Each arm of a farm drone ends in a motor clamp, and this piece closes the clamp's open end and lets a white light shine outward. Measured from the arm's axis at the clamp's flat front face: the clamp's ring is 45 mm in diameter, with a lug below it 20 mm wide that reaches 35 mm down. A slit 3 mm wide runs up through the lug into the ring. The lug has two M3 threads, 5.2 mm either side of the centre and 29 mm down. The piece also carries the lamp's round circuit board, 34 mm in diameter and 1.6 mm thick, which is glued in. It meets knocks from branches, grit and a hose. At six per aircraft, 18,000 a year.

Clear and tough at once means polycarbonate, moulded in a polished tool so that no finishing follows.

The cap continues the clamp's 45 mm ring and is 16 mm deep. Its front wall is 2.5 mm thick at the centre. Inside, a shoulder 6.6 mm from the clamp's face stops the board, in a recess about 0.2 mm wider than it. The board goes in from behind and is glued before the lens is fitted, so each lamp arrives as one unit. The lens meets the clamp without a seal, and the clamp's 3 mm slit opens behind the board, so a hose would wet a bare board's back. The glue therefore runs all round the board's edge, and before the lens is fitted, the back, with its leads on, is covered with 3 mm of neutral-cure silicone of the alkoxy kind; the oxime kind can crack polycarbonate. The lens is 5 mm deep behind the board, so the silicone stays 2 mm clear of the clamp's face.

A tab 23 mm wide covers the clamp's lug and ends 2 mm below it. It is hollow from the front, which leaves a 2.5 mm floor under the two screw heads and sinks them out of the way of branches. The holes are 3.6 mm, so the screws don't wedge the plastic apart. Eight notches, 3.7 mm wide at the front and 3.2 mm at their end, break the front rim.

CAD program (build123d, mm):

```python
"""Lamp lens. x runs outward along the arm's axis and z up; the clamp's front face is at x = 56."""

import math
from build123d import *

X = Vector(1, 0, 0)
Z = Vector(0, 0, 1)
SIDES = (1, -1)
CUT = Mode.SUBTRACT
DRAFT = 1
M3_CLEAR = 3.4
POD_FRONT = 56
POD_D = 45
POD_LUG = -35
POD_SCREW_Z = -29
LENS_SCREW_Y = 5.2
LAMP_X = 61
LAMP_D = 34


def tan(degrees):
    return math.tan(math.radians(degrees))


def pin(at, way, d, length, draft=0):
    """A round boss or hole that narrows along way by its draft."""
    plane = Plane(Vector(at), z_dir=way)
    return Solid.make_cone(d / 2, d / 2 - length * tan(draft), length, plane) if draft else Solid.make_cylinder(d / 2, length, plane)


def rect(x0, x1, y0, y1):
    return [(x0, y0), (x1, y0), (x1, y1), (x0, y1)]


def inset(outline, by):
    """The outline moved inward, with sharp corners."""
    points = [Vector(*p) for p in outline]
    edges = [(b - a).normalized() for a, b in zip(points, points[1:] + points[:1])]
    turn = math.copysign(1, sum(a.cross(b).Z for a, b in zip(points, points[1:] + points[:1])))
    inward = [Z.cross(e) * turn for e in edges]
    moved = [p + (m + n) * (by / (1 + m.dot(n))) for p, m, n in zip(points, inward[-1:] + inward, inward)]
    return [(p.X, p.Y) for p in moved]


def slab(outline, z0, z1, draft=0, by=0, plane=Plane.XY):
    """The outline, inset by `by`, extruded from z0 to z1 and narrowing by its draft."""
    near, far = ([plane.from_local_coords((x, y, z)) for x, y in inset(outline, by + abs(z - z0) * tan(draft))] for z in (z0, z1))
    walls = [(near[k - 1], near[k], far[k], far[k - 1]) for k in range(len(near))]
    return Solid(Shell([Face(Wire.make_polygon(corners)) for corners in (near, far, *walls)])).fix()


def less(body, *tools):
    return Compound(body.cut(*tools).solids())


r, x = POD_D / 2, POD_FRONT
with BuildPart() as lens:
    with BuildSketch():  # the room behind the board also holds the 3 mm of silicone over its back
        Polygon((x, r - 3), (x, r), (x + 10, r - 0.6), (x + 16, r - 6), (x + 16, 13), (x + 15, 12), (x + 16, 0), (x + 13.5, 0), (x + 12.8, 14.5),
                (LAMP_X + 1.6, LAMP_D / 2 - 1), (LAMP_X + 1.6, LAMP_D / 2 + 0.1), (LAMP_X - 0.5, LAMP_D / 2 + 0.15), (LAMP_X - 2, r - 3.2), align=None)
    revolve(axis=Axis.X)
    add([slab(rect(r - 4.5, r + 1, -2, 2), x + 17, x + 9, 3, plane=Plane.YZ).rotate(Axis.X, 45 * k + 22.5) for k in range(8)], mode=CUT)
    tab = rect(-11.5, 11.5, POD_LUG - 2, -15)
    add(less(slab(tab, x, x + 10, DRAFT, plane=Plane.YZ), slab(rect(-9.5, 9.5, POD_LUG, 0), x + 11, x + 2.5, DRAFT, plane=Plane.YZ), pin((x, 0, 0), X, POD_D - 3, 12)))
    add([pin((x, s * LENS_SCREW_Y, POD_SCREW_Z), X, M3_CLEAR + 0.2, 4) for s in SIDES], mode=CUT)

result = lens.part
```
